We need the upright that carries one wheel's gearmotor in a small battle robot and ties its two decks together. Take the wheel shaft's axis as datum, x forward.

- Lower deck: upper face 13.5 mm below the axis. Upper deck: underside 14.5 mm above. Both are 2.5 mm plywood, each with two slots 7.92 x 2.5 mm, centred at x -18.3 and -2.3.
- Gearmotor: its flat side lies against this part. Two 3 mm bolts pass at x -20.6, 8.75 mm above and below the axis. A 4 mm pip, 2 mm high, stands at x -11.2. The 5.4 mm shaft end sticks out 9.2 mm on the axis and turns.

The tyre's middle is 36.8 mm outboard of this part's middle. It pushes up with as much as 13 N when a hand leans on the robot. The motor stalls at 0.06 N m. Indoor use; 40,000 a year.

The part is a flat plate between two slotted decks, so I laser-cut it from the same 2.5 mm plywood, with the face grain upright between the decks. The body is 36 x 28 mm, from 28.3 mm behind the axis to 7.7 ahead. Two 8 mm tabs above and below are 0.08 mm tight in their slots, end flush with the decks' outer faces and have 0.4 mm lead-ins.

The bolt holes are 3.4 mm. The pip's hole is 4.3 mm, so the case lies flat and the pip helps to locate it. An 8 mm hole leaves 1.3 mm all round the turning shaft.

The tyre's 13 N at 36.8 mm makes 480 N mm, shared between the two decks. At the axis, 23.7 mm of width is left beside the holes: 240 / (23.7 x 2.5² / 6) = 10 MPa, which plywood carries. The thinnest wood, between the lower bolt's hole and the corner of the tab under it, is 3.3 mm.

CAD program (CadQuery, mm):

```python
"""Motor wall. Origin on the wheel axis; holes for the TT gearmotor's bolts, pip and inner shaft end."""

import cadquery as cq

PLY = 2.5  # set, with the kerf, to each batch of sheet as measured
SLIP = 0.3  # play where a piece slides into a laser-cut opening
LEAD_IN = 0.4  # on the corners of tabs
WHEEL_D = 65
AXLE_Z = WHEEL_D / 2
TT_BOLT_X, TT_BOLT_PITCH, TT_PIP_X, TT_PIP_D = -20.6, 17.5, -11.2, 4
LOWER_Z, DECK_GAP = 16.5, 28
FLOOR_Z = LOWER_Z + PLY
MID_Z = FLOOR_Z + DECK_GAP / 2
WALL_X = -10.3
WALL_L = 36
WALL_TAB = 8
WALL_TAB_PITCH = 16


def tabs(length, over):
    """A pair of tabs, pointing up and down y, with their lead-ins."""
    return cq.Workplane("XY").rect(length, over).extrude(PLY).edges("|Z").chamfer(LEAD_IN)


pair = tabs(WALL_TAB, DECK_GAP + 2 * PLY)

wall = (
    cq.Workplane("XY")
    .rect(WALL_L, DECK_GAP)
    .extrude(PLY)
    .union(pair.translate((-WALL_TAB_PITCH / 2, 0, 0)))
    .union(pair.translate((WALL_TAB_PITCH / 2, 0, 0)))
    .translate((WALL_X, MID_Z - AXLE_Z, 0))
)

wall = (
    wall.faces(">Z")
    .workplane(origin=(0, 0, 0))
    .hole(2 * 4)
    .pushPoints([(TT_PIP_X, 0)])
    .hole(TT_PIP_D + SLIP)
    .pushPoints([(TT_BOLT_X, -TT_BOLT_PITCH / 2), (TT_BOLT_X, TT_BOLT_PITCH / 2)])
    .hole(3.4)
)

result = wall
```
